Needed: 20 a year of the service-end closure for a diver-depth electronics housing.

Datum: housing axis and the tube's end face; z runs into the tube, y up.

- Tube: 178 mm outside, 174 mm bore, its mouth 175.2 mm wide for 7.6 mm. Three radial M4 screws of stainless steel at z = 5, evenly spaced, one at the bottom. The cap at the tube's far end has a relief valve that opens at 0.3 bar.
- 3 bar outside; it must open by hand tools after months in sea water.
- Contents begin at z = 23.
- Fittings through the wall: M12 × 1.5 at (±36, 42), M20 × 1.5 at (0, 56). Their outer ends should be sheltered: off the wall, the switch stands 24 mm, the M20 plug's sleeve 27 and the charging socket 32.
- Inside, M3 threads at (±50, −63) for a tray and (±78, ±14) for a plate that brings 60 W of heat.
- Outside, M4 threads at (±78, −11) for a retaining bar, on the plane z = −5, and one for an anode.
- No blind thread may weaken the pressure wall.

Heat and sea water point to 6061-T6, turned from bar and anodised.

The sea pushes the cap home with 0.3 × π/4 × 174² = 7.1 kN, so three small screws only have to hold it against pressure from within. The relief valve ends that at 0.3 bar: 0.03 × π/4 × 174² = 0.71 kN, or 240 N a screw, which is little for an M4. Let this pressure off before the screws come out, or it can throw the cap. They go in with barium chromate jointing paste, so that the stainless steel does not seize in the aluminium. Two grooves, 2.5 mm deep for 3 mm cord, give a 17% squeeze.

The wall is a 5 mm floor at the inner end, behind a 150 mm dish. A rim that ends at z = −5 makes the dish 23 mm deep, and leaves 1 mm of the switch bare, 4 of the M20 plug's sleeve and 9 of the charging socket. The rim therefore stands 10 mm higher, up to z = −15, and even the socket ends 1 mm inside it. Below the fittings a band 49.5 mm wide is milled straight across the rim, down to z = −5, where the bar and the anode sit. The higher rim adds 0.15 kg. As a simply supported plate the floor sees 1.24 × 0.3 × (75/5)² = 84 MPa. Doubled beside a port, that is still under the alloy's yield of about 240 MPa.

Round the dish a thick rim remains. Every blind thread along the axis is on a radius of about 79 to 80 mm, so all of them bite there and none enters the floor.

A 175.1 mm step fills the tube's wider mouth. Two slots under the flange, 2.5 mm high and 6 mm deep, take a lever.

The model, in FreeCAD:

```python
"""Rear cap."""

import math
import FreeCAD as App
import Part
from FreeCAD import Vector

PITCH = {3: 0.5, 4: 0.7}
PORT, FEED_PORT = 12, 20  # the fittings' threads, M12 x 1.5 and M20 x 1.5
SPIGOT_PLAY = 0.1


class LARGE_RING:  # O-ring glands: 17% squeeze
    cord, depth, width = 3, 2.5, 4


class RELIEF:  # a bore is wider where screw holes pierce it, so that the O-rings pass them untouched
    wider, housing = 1.2, 7.6


class ANODE:  # cap_r: from the cap's axis to the anode's thread
    d, stud, cap_r = 18, 8, 79


class HOUSING:
    d, seat, screw_at = 178, 174, 5


class END_CAP:  # shelter: how far the rim stands out past the seats of bar and anode
    flange, plate, spigot = 5, 5, 23
    grooves = (10, 16)
    bore = 150
    rear_port, top_port = (36, 42), 56
    shelter = 10


class PRY:  # slots for a lever under the cap's flange
    d, high, deep = 50, 2.5, 6


class KEEPER:  # a bar across both rear caps, so that no housing turns or slides; drop: degrees under their axes
    w, drop = 18, 8


class TRAY:
    screw_x, screw_z = 50, -63


class HEAT_PLATE:  # it leads 60 W into the cap
    screws = (156, 28)


def sin(angle):
    return math.sin(math.radians(angle))


def cos(angle):
    return math.cos(math.radians(angle))


def circle_of(pcd, count, start=0):
    return [(pcd / 2 * cos(start + 360 * k / count), pcd / 2 * sin(start + 360 * k / count)) for k in range(count)]


def corners(w, h):
    return [(a * w / 2, b * h / 2) for a in (-1, 1) for b in (-1, 1)]


def tapped(at, along, m, depth, through=False):
    return {"at": Vector(*at), "along": Vector(*along), "d": m, "depth": depth, "through": through}


def radial(d, z, count, start=90):
    """Mouth and direction of holes that point at the z axis."""
    return [((x * d / 2, y * d / 2, z), (-x, -y, 0)) for x, y in circle_of(2, count, start)]


def drill(part, holes):
    """Sinks the holes into the part; a blind thread has three pitches of drilled hole under it."""
    for hole in holes:
        part = part.cut(Part.makeCylinder(hole["d"] / 2, hole["depth"], hole["at"], hole["along"]))
        if not hole["through"]:
            pitch = PITCH[hole["d"]]
            part = part.cut(Part.makeCylinder((hole["d"] - pitch) / 2, hole["depth"] + 3 * pitch, hole["at"], hole["along"]))
    return part


def lathe_section(*points):
    """Half a section about z from (diameter, z) corners; a third number chamfers that corner."""
    spots, outline = [Vector(p[0] / 2, 0, p[1]) for p in points], []
    for k, (spot, point) in enumerate(zip(spots, points)):
        neighbours = (spots[k - 1], spots[(k + 1) % len(spots)])
        outline += [spot + (n - spot).normalize() * point[2] for n in neighbours] if len(point) > 2 else [spot]
    return Part.Face(Part.makePolygon(outline + [outline[0]]))


def glands(bore, starts, ring):
    """Section corners of O-ring grooves in a spigot that fits this bore."""
    d, root = bore - SPIGOT_PLAY, bore - 2 * ring.depth
    return [corner for z in starts for corner in ((d, z), (root, z), (root, z + ring.width), (d, z + ring.width))]


def collar(bore, length):
    """Section corners of the step on a spigot that fills the tube's wider mouth."""
    wide = bore + RELIEF.wider - SPIGOT_PLAY
    return [(wide, 0), (wide, length - 0.2), (bore - SPIGOT_PLAY, length - 0.2)]


KEEPER_AT = (ANODE.cap_r * cos(KEEPER.drop), -ANODE.cap_r * sin(KEEPER.drop))
CAP_SCREWS = 3
DISH_FLOOR = END_CAP.spigot - END_CAP.plate
RIM_EDGE = -END_CAP.flange - END_CAP.shelter


def cap_rim():
    """The flange's underside is at z = 0 and the spigot points to +z."""
    c = END_CAP
    return [(HOUSING.d, RIM_EDGE, 1), (HOUSING.d, 0), *collar(HOUSING.seat, RELIEF.housing),
            *glands(HOUSING.seat, c.grooves, LARGE_RING), (HOUSING.seat - SPIGOT_PLAY, c.spigot, 1)]


def rear_cap_section():
    """The fittings stand on the floor of its dish, and end inside its rim."""
    return lathe_section((0, DISH_FLOOR), (END_CAP.bore, DISH_FLOOR), (END_CAP.bore, RIM_EDGE, 0.3), *cap_rim(), (0, END_CAP.spigot))


CAP_RIM_HOLES = [tapped(at, along, 4, 8.2) for at, along in radial(HOUSING.seat + RELIEF.wider, HOUSING.screw_at, CAP_SCREWS, 270)]
REAR_PORTS = [*[(s * END_CAP.rear_port[0], END_CAP.rear_port[1]) for s in (-1, 1)], (0, END_CAP.top_port)]
CAP_ANODE = [tapped((ANODE.cap_r * cos(210), ANODE.cap_r * sin(210), -END_CAP.flange), (0, 0, 1), 4, ANODE.stud + 1)]
HEAT_PLATE_SCREWS = corners(*HEAT_PLATE.screws)
PRY_X = HOUSING.d / 2 + PRY.d / 2 - PRY.deep
REAR_CAP_HOLES = [*CAP_RIM_HOLES, *CAP_ANODE, *[tapped((x, y, DISH_FLOOR), (0, 0, 1), m, END_CAP.plate, through=True) for (x, y), m in zip(REAR_PORTS, (PORT, PORT, FEED_PORT))],
                  *[tapped((s * KEEPER_AT[0], KEEPER_AT[1], -END_CAP.flange), (0, 0, 1), 4, 9) for s in (1, -1)],
                  *[tapped((x, y, END_CAP.spigot), (0, 0, -1), 3, 8) for x, y in [*HEAT_PLATE_SCREWS, (-TRAY.screw_x, TRAY.screw_z), (TRAY.screw_x, TRAY.screw_z)]]]


def mill_seats(part):
    """Takes the rim down, in one band across the cap, where the bar and the anode sit."""
    top, low = KEEPER_AT[1] + KEEPER.w / 2 + 1, CAP_ANODE[0]["at"].y - ANODE.d / 2 - 2
    height = 2 * END_CAP.shelter
    return part.cut(Part.makeBox(2 * HOUSING.d, top - low, height, Vector(-HOUSING.d, low, -END_CAP.flange - height)))


def cut_pry_slots(part):
    for x in (-PRY_X, PRY_X):
        part = part.cut(Part.makeCylinder(PRY.d / 2, PRY.high, Vector(x, 0, -PRY.high)))
    return part


cap = rear_cap_section().revolve(Vector(0, 0, 0), Vector(0, 0, 1), 360)
cap = mill_seats(cap)
cap = cut_pry_slots(cap)
cap = drill(cap, REAR_CAP_HOLES)

result = cap.removeSplitter()
Part.show(result)
```
